- Ends a robot's forearm tube and holds the cup of its ball joint.
- Datum: the ball's middle; Z along the tube, X toward the stud that carries the ball.
- Cup: Ø19, pressed in, opening toward X at the ball's middle and 9.5 mm deep. Worn cups are changed on site.
- Stud: its bar, 30 mm wide and 28 mm high, starts 23.5 mm from the ball's middle, and the joint swings 42°.
- Tube: carbon, 22 outside and 19 inside.
- Spring: a stirrup with arms 22.6 mm apart pulls with 95 N toward X at Z 72. It turns on two M4 shoulder screws, one on each side, seated 20 mm apart.
- Forearm force: 375 N along Z, both ways.
- Moves at up to 23 m/s², so grams count.
- 3,600 a year.

Low mass and small threads that survive repeated service point to 7075-T6. The piece is mostly round, so it is turned first and its face, flats and cross holes are milled.

A Ø30 ball-shaped head leaves 5.5 mm of metal round the cup's rim and 1.6 mm at the edge of its floor. An M5 hole behind the cup takes a screw that pushes a worn one out. The stud's side is cut back to 1.5 mm past the ball's middle as far as Z 42, so the swinging bar has room.

That cut leaves 9.5 mm of the Ø16 neck. The spring bends it most near Z 40: 95 × 40 = 3.8 N·m, about 26 MPa; the forearm's force, off the centre of what is left, adds some 10 MPa. From Z 44 to 60 the neck widens to the tube's 22 mm.

Flats 20 mm apart and 32 mm long seat the shoulder screws. The spigot is 18.8 mm across, leaving 0.1 mm for adhesive all round. Over 30 mm, 375 N shears the bond by only 0.2 MPa. A Ø14 bore lightens it.

The part in OpenSCAD (millimetres):

```openscad
// Socket end. Z runs from the ball toward the tube; the cup opens toward +X.

$fn = 96;
eps = 0.01;

DRILL_POINT = 140;
BOND = 0.1;
SOCKET_HEAD = 30;
SOCKET_NECK = 16;
SOCKET_LENGTH = 88;
SOCKET_TAPER = [44, 60];
SOCKET_FACE = 1.5;
SOCKET_FACE_END = 42;
SOCKET_FACE_R = 3;
SPIGOT_L = 30;
SPIGOT_BORE = [14, 32];
CUP_D = 19;
CUP_DEPTH = 9.5;
// cup and seat reach the ball's middle, under a cone of this angle: the springs keep them on at full side swing
CUP_RIM = 0;
SOCKET_MOUTH = 120;
FOREARM_TUBE = [22, 19];
SPRING_PIN = 72;
PIN_FLATS = 20;
PIN_FLAT_L = 32;  // the flats clear the stirrup at full swing
NECK_R = 12;

MOUTH_R = CUP_D / 2 + (SOCKET_FACE - CUP_RIM) * tan(SOCKET_MOUTH / 2);

function point_length(d, point = DRILL_POINT) = d / 2 / tan(point / 2);

// Points of an arc from angle a to angle b, without its first point.
function arc(centre, r, a, b) =
    let (n = ceil(abs(b - a) / 360 * $fn))
    [for (i = [1 : n]) let (t = a + (b - a) * i / n) centre + r * [cos(t), sin(t)]];

// A through or flat-bottomed hole down from the origin.
module bored(d, depth) {
    translate([0, 0, -depth])
        cylinder(d = d, h = depth + eps);
}

module socket_section() {
    head = SOCKET_HEAD / 2;
    neck = SOCKET_NECK / 2;
    shank = FOREARM_TUBE[0] / 2;
    spigot = FOREARM_TUBE[1] / 2 - BOND;
    tip = SOCKET_LENGTH + SPIGOT_L;
    bore = SPIGOT_BORE[0] / 2;
    floor_z = tip - SPIGOT_BORE[1];
    // the neck's fillet touches the ball at this angle
    touch = acos((neck + NECK_R) / (head + NECK_R));
    round_centre = (head + NECK_R) * [cos(touch), sin(touch)];

    polygon([
        [0, -head],
        each arc([0, 0], head, -90, touch),
        each arc(round_centre, NECK_R, 180 + touch, 180),
        [neck, SOCKET_TAPER[0]],
        [shank, SOCKET_TAPER[1]],
        [shank, SOCKET_LENGTH],
        [spigot, SOCKET_LENGTH],
        [spigot, tip - 1],
        [spigot - 1, tip],
        [bore, tip],
        [bore, floor_z],
        [0, floor_z - point_length(2 * bore)]
    ]);
}

module relief() {
    height = SOCKET_FACE_END + SOCKET_HEAD;
    rotate([90, 0, 0])
        linear_extrude(2 * SOCKET_HEAD, center = true)
            offset(r = SOCKET_FACE_R) offset(delta = -SOCKET_FACE_R)
                translate([SOCKET_FACE, SOCKET_FACE_END - height])
                    square([SOCKET_HEAD, height]);
}

module cup_seat() {
    rotate_extrude()
        polygon([
            [0, eps],
            [MOUTH_R, eps],
            [MOUTH_R, 0],
            [CUP_D / 2, CUP_RIM - SOCKET_FACE],
            [CUP_D / 2, -CUP_DEPTH - SOCKET_FACE],
            [0, -CUP_DEPTH - SOCKET_FACE]
        ]);
}

module socket() {
    difference() {
        rotate_extrude() socket_section();
        relief();
        translate([SOCKET_FACE, 0, 0]) rotate([0, 90, 0]) {
            cup_seat();
            bored(5, SOCKET_HEAD);  // M5 to push out a worn cup
        }
        for (a = [90, 270])
            rotate([0, 0, a])
                translate([PIN_FLATS / 2, -FOREARM_TUBE[0] / 2, SPRING_PIN - PIN_FLAT_L / 2])
                    cube([5, FOREARM_TUBE[0], PIN_FLAT_L + eps]);
        translate([0, PIN_FLATS / 2, SPRING_PIN]) rotate([-90, 0, 0])
            bored(4, PIN_FLATS + eps);
    }
}

socket();
```
